A non-return flap lies over each suction inlet of a pool cleaner, and something must hold its hinge down.

Datum: the middle of the hinge rod's axis; x along it, y toward the flap's free edge, z up. The rod is 4 mm across and 112 long, and rests on two blocks at x ±52 to ±55. The flap is 100 long and swings up 45 degrees. A heel at its middle reaches back to y -7.8 and up to z 1.8 when the flap is shut. The chassis offers two posts, 7.5 mm across, at x ±41, y -13, with tops at z 2 and pilots for 3.5 mm screws.

If dirt jams the flap shut, 0.05 bar lifts it, and about 8 N of that comes on the hinge. The piece sits under water among sand and leaves. We need 40,000 a year, fitted from above.

The rod only needs holding at its ends, beyond the flap, so the piece is a shallow U. A bar 9 mm wide joins the two posts behind the flap's heel, and an arm 4 mm wide reaches forward over each end of the rod.

Under each arm two cheeks straddle the rod, about 4.4 mm apart for a 4 mm rod. They hold it lengthwise to the run, and the arm's underside, 0.2 mm above the rod, holds it down. The flap turns freely, and grit has ways out.

Each arm takes about 4 N at 8.5 mm from the bar. On a section of 4 x 2.3 mm that is 10 MPa, which ASA carries.

It is moulded, and the mould parts through the bar. All its shapes lie along one direction, so no slides are needed. Low pads round the screw holes make it seat on the posts and not on the bar.

CAD program (FreeCAD, mm):

```python
"""Flap retainer."""

import math

import FreeCAD as App
import Part
from FreeCAD import Vector

DRAFT = 1
RIB_DRAFT = 0.6
BOSS_D = 7.5
CLEAR_D = 3.9
END_PLAY = 0.3
INLET_L = 100
INLET_ROD_D = 4
RETAINER_SCREW, RETAINER_T = (41, -13, 2), 2.5
CORNERS = ((-1, -1), (-1, 1), (1, -1), (1, 1))


def slope(degrees):
    return math.tan(math.radians(degrees))


def post(x, y, tip, root, d=BOSS_D, draft=RIB_DRAFT):
    """An upright boss, d across at its tip and wider at its root above."""
    high = root - tip
    return Part.makeCone(d / 2, d / 2 + high * slope(draft), high, Vector(x, y, tip))


def hole(x, y, z0, z1, d):
    return Part.makeCylinder(d / 2, z1 - z0, Vector(x, y, z0))


def plate(points, z, thickness):
    """A plate through the corners (u, v), or (u, v, radius) where they are rounded."""
    corners = [Vector(p[0], p[1], z) for p in points]
    face = Part.Face(Part.makePolygon(corners + corners[:1]))
    solid = face.extrude(Vector(0, 0, thickness))
    for radius in sorted({p[2] for p in points if len(p) > 2}):
        middles = [Vector(p[0], p[1], z + thickness / 2) for p in points if p[2:] == (radius,)]
        edges = [e for e in solid.Edges if any(e.CenterOfMass.distanceToPoint(m) < 0.01 for m in middles)]
        solid = solid.makeFillet(radius, edges)
    return solid


def slab(x0, x1, y0, y1, tip, root, draft=0):
    """A rib that has the given plan at its tip and widens toward its root above."""
    (x0, x1), (y0, y1) = sorted((x0, x1)), sorted((y0, y1))
    g = (root - tip) * slope(draft)
    # the wedge tapers along y, so it is drawn lying down and then stood up
    block = Part.makeWedge(x0, tip, -y1, -y1 - g, x0 - g, x1, root, -y0, -y0 + g, x1 + g)
    return block.rotated(Vector(0, 0, 0), Vector(1, 0, 0), 90)


def mirrored(half):
    """A symmetric outline from its right half."""
    return [*half, *[(-p[0], *p[1:]) for p in half[::-1]]]


def make_flap_retainer():
    (sx, sy, under), r, x = RETAINER_SCREW, INLET_ROD_D / 2 + 0.15, INLET_L / 2 + END_PLAY
    half = [(x + 4, sy - 4.5, 2), (x + 4, 4.5), (x, 4.5), (x, sy + 4.5, 1)]
    retainer = plate(mirrored(half), under + 0.2, RETAINER_T - 0.2)
    bosses = [post(s * sx, sy, under, under + 1) for s in (-1, 1)]
    ribs = [slab(i * (x + 0.1), i * (x + 3.9), k * (r + 0.07), k * 4.4, -1.8, under + 1, DRAFT) for i, k in CORNERS]
    retainer = retainer.multiFuse(bosses + ribs).removeSplitter()
    return retainer.cut([hole(s * sx, sy, 0, 5, CLEAR_D) for s in (-1, 1)])


result = make_flap_retainer()
Part.show(result)
```
